In a small gear motor, the third reduction ends in a wheel that is pressed onto the shank of the next pinion. That wheel is to be designed.

- Driving gear: nine teeth of acetal, module 0.5, 20 degrees, profile shift +0.4, at a centre distance of 7.25 mm. Ratio 20:9.
- Seat: a knurled metal shank, 4 mm in diameter and 4.7 mm long. Only the press fit passes the torque on.
- Neighbouring gears leave 5.3 mm of axial room.
- When the vehicle's wheel jams, 0.14 N m acts on this part. In normal running it is far less, at about 300 rpm.
- Greased and enclosed.
- Four motors a vehicle make 4,000 pieces a year.

The joint with the shank decides the material. In a jam 0.14 N m on a 2 mm radius means 70 N at the seat. A plastic bore would creep and lose its press over the years. Brass keeps it, cuts cleanly and runs well against an acetal pinion.

The wheel has 20 teeth with a shift of -0.4, which balances the pinion's +0.4 at the given centre distance. The tip diameter is 10.55 mm.

The width is 4.7 mm: the whole seat, with 0.6 mm of the axial room left over. The acetal pinion needs this width, since a jam puts 28 N on its tooth, roughly 40 MPa at the root.

The bore is 3.97 mm, 0.03 mm under the shank, with 0.2 mm chamfers to start the press. The blank is turned from bar and reamed. The teeth are then hobbed with the blank held on its bore, so they run true to the seat.

The part in FreeCAD (millimetres):

```python
"""Lay wheel."""

import math
import FreeCAD as App
import Part
from FreeCAD import Vector

AXLE_D = 4
FINE = 0.5
BIG_Z = 20
FINE_SHIFT = 0.4
THINNED = 0.07  # each tooth is thinned by this share of its module, for backlash
LAY_WHEEL_W, SEAT_KNURL, BORE_LEAD = 4.7, 0.03, 0.2
Z = Vector(0, 0, 1)


def polar(radius, degrees):
    return Vector(radius * math.cos(math.radians(degrees)), radius * math.sin(math.radians(degrees)), 0)


def tip_diameter(module, count, shift):
    return module * (count + 2 * (0.95 + shift))


def teeth(module, count, shift):
    """An involute gear of 20 degrees with a tooth on +x."""
    pressure, pitch = math.radians(20), module * count / 2
    base, tip, root = pitch * math.cos(pressure), tip_diameter(module, count, shift) / 2, pitch - module * (1.25 - shift)
    involute = lambda angle: math.tan(angle) - angle
    at_pitch = module * (math.pi / 2 + 2 * shift * math.tan(pressure) - THINNED) / (2 * pitch)
    half = lambda r: math.degrees(at_pitch + involute(pressure) - involute(math.acos(min(base / r, 1))))
    low, step = max(base, root + module / 8), 360 / count
    flank = (low, (2 * low + tip) / 3, tip)
    edges = []
    for middle in (k * step for k in range(count)):
        edges.append(Part.Arc(*(polar(r, middle - half(r)) for r in flank)).toShape())
        edges.append(Part.LineSegment(polar(tip, middle - half(tip)), polar(tip, middle + half(tip))).toShape())
        edges.append(Part.Arc(*(polar(r, middle + half(r)) for r in reversed(flank))).toShape())
        points = [polar(r, middle + turn) for r, turn in ((low, half(low)), (root, half(low)), (root, step - half(low)), (low, step - half(low)))]
        edges.extend(Part.LineSegment(a, b).toShape() for a, b in zip(points, points[1:]))
    return Part.Face(Part.Wire(edges))


def make_hobbed_gear(count, shift, width, bore):
    """A metal gear of the last two stages."""
    gear = teeth(FINE, count, shift).extrude(Z * width)
    gear = gear.cut(Part.makeCylinder(bore / 2, width))
    rims = [e for e in gear.Edges if isinstance(e.Curve, Part.Circle) and e.isClosed()]
    return gear.makeChamfer(BORE_LEAD, rims)


LAY_WHEEL = (BIG_Z, -FINE_SHIFT, LAY_WHEEL_W, AXLE_D - SEAT_KNURL)

result = make_hobbed_gear(*LAY_WHEEL)
Part.show(result)
```
